Three jaws slide radially in an air gripper. You design one; 720 a year. r is the distance from the gripper's axis, z the height from its back. Sizes are for the open gripper.

- Slot in the body: 36 mm wide, z = 43 to 60. Body and plate end at r = 100, where the slot is open. The plate above it, up to z = 70, has a 25 mm slot that starts at r = 10.
- A round cap, 70 mm across, lies in the middle at z = 70 to 72.
- A hardened 8 mm pin leans outward 40°, crosses r = 14 at z = 33 and ends at z = 54. It rises 10 mm and so draws the jaw 8.4 mm inward.
- A finger seats at z = 72, with M8 screws at r = 86 and 101 that reach 15 mm down.

The part pushes back with 1,680 N, up to z = 134. Expect coolant, fine chips and a grip every minute or so.

The push acts high above the slot and tries to tip the jaw, so length and shoulders matter most. The jaw runs from r = 20 to 112. Closed, its inner end still clears the plate's slot by 1.6 mm.

Below z = 60 it is 35.92 mm wide, with 0.04 mm of play on every side. Above, it narrows to 24 mm. That leaves about 5.5 mm of shoulder under the plate on each side. The push tips the jaw with roughly 1,680 × 82 = 138 N·m. The leaning pin also lifts it with 1,680 × tan 40° = 1,410 N, some 32 mm inward of the guide's middle, which adds 45 N·m. Over 80 mm of guided length and 11 mm of shoulder, that gives 6 × 183,000 / (11 × 80²) + 1,410 / (11 × 80), or about 17 MPa at the inner end.

The top is 2.5 mm lower out to r = 46, so the jaw passes beneath the cap. Five shallow grooves cross the neck.

The pin slides under load in an 8.1 mm hole. That is too narrow for an induction coil, so the whole jaw, milled from C45 bar, is gas-nitrocarburised and oxidised after reaming. This hardens the hole, hardly changes its size and keeps coolant from rusting the jaw, without plating. The hole breaks through the inner end over the lowest 3 mm or so, and the load has to be carried above that. Its upper end lies open between the cap and the finger, where chips would fall straight onto the pin. So the hole widens there to a flat seat, 10 mm across, for a felt plug 2 mm thick, which holds the chips back and lets air and coolant through as the pin moves. The seat stops the plug 0.9 mm clear of the pin at its highest, and the plug's top then lies level with the lower groove across the hole's mouth. The plug is glued in after the pin, which is pressed in through this hole. Milled first, the seat also gives the drill a square start.

The M8 threads are 17 mm deep.

The part in CadQuery (millimetres):

```python
"""Base jaw."""

import math
import cadquery as cq

PITCH = 1.25  # ISO 261
PLAY = 0.04

STROKE = 10
WEDGE_ANGLE = 40
JAW_Z = 43
BODY_HIGH = 60
FACE_THICK = 10
JAW_WIDE = 36
JAW_NECK = 24
JAW_TOP = BODY_HIGH + FACE_THICK + 2
JAW_R = (20, 112)
PIN_R = 14
PIN_D = 8
ROD_TOP = JAW_Z - STROKE


def pin_r(z):
    return PIN_R + (z - ROD_TOP) * math.tan(math.radians(WEDGE_ANGLE))


def tapped(size, depth, over=1, tip=140):
    core, floor = (size - PITCH) / 2, -depth - 3 * PITCH
    return (
        cq.Workplane("XZ")
        .polyline([
            (0, floor - core / math.tan(math.radians(tip / 2))),
            (core, floor),
            (core, -depth),
            (size / 2, -depth),
            (size / 2, over),
            (0, over),
        ])
        .close()
        .revolve(360, (0, 0, 0), (0, 1, 0))
    )


FINGER_SCREWS = [(86, 0), (101, 0)]
PIN_MOUTH = cq.Plane(
    origin=(pin_r(JAW_TOP), 0, JAW_TOP),
    xDir=(0, 1, 0),
    normal=(math.sin(math.radians(WEDGE_ANGLE)), 0, math.cos(math.radians(WEDGE_ANGLE))),
)
PLUG_D, PLUG_DEEP = 10, 10  # the seat of a felt plug, 2 thick, that is glued in after the pin and keeps chips off it
JAW_STEP, JAW_STEP_R, JAW_GROOVES = 2.5, 46, range(31, 72, 10)

JAW_LONG = JAW_R[1] - JAW_R[0]
JAW_MID = (JAW_R[0] + JAW_R[1]) / 2
TOP = (0, 0, JAW_TOP)

jaw = (
    cq.Workplane("XY", origin=(JAW_MID, 0, JAW_Z + PLAY))
    .box(JAW_LONG, JAW_WIDE - 2 * PLAY, JAW_TOP - JAW_Z - PLAY, centered=(True, True, False))
    # the neck
    .faces(">Z").workplane(origin=TOP)
    .pushPoints([(JAW_MID, s * (JAW_NECK / 2 + 6)) for s in (-1, 1)])
    .rect(JAW_LONG + 18, 12)
    .cutBlind(-(JAW_TOP - BODY_HIGH + PLAY))
    # the step
    .faces(">Z").workplane(origin=TOP)
    .moveTo((JAW_R[0] - 4 + JAW_STEP_R) / 2, 0)
    .rect(JAW_STEP_R - JAW_R[0] + 4, 2 * JAW_NECK)
    .cutBlind(-JAW_STEP)
    # the grooves, above and below the step
    .faces(">Z").workplane(origin=TOP)
    .pushPoints([(r, 0) for r in JAW_GROOVES if r > JAW_STEP_R])
    .rect(4, JAW_NECK + 6)
    .cutBlind(-1.5)
    .faces(">Z").workplane(offset=-JAW_STEP, origin=TOP)
    .pushPoints([(r, 0) for r in JAW_GROOVES if r < JAW_STEP_R])
    .rect(4, JAW_NECK + 6)
    .cutBlind(-1.5)
)

for x, y in FINGER_SCREWS:
    jaw = jaw.cut(tapped(8, 17).translate((x, y, JAW_TOP)))

pin_hole = cq.Workplane(PIN_MOUTH).workplane(offset=5).circle((PIN_D + 0.1) / 2).extrude(-(44 + 5))
plug_seat = cq.Workplane(PIN_MOUTH).workplane(offset=5).circle(PLUG_D / 2).extrude(-(PLUG_DEEP + 5))

result = jaw.cut(pin_hole).cut(plug_seat)
```
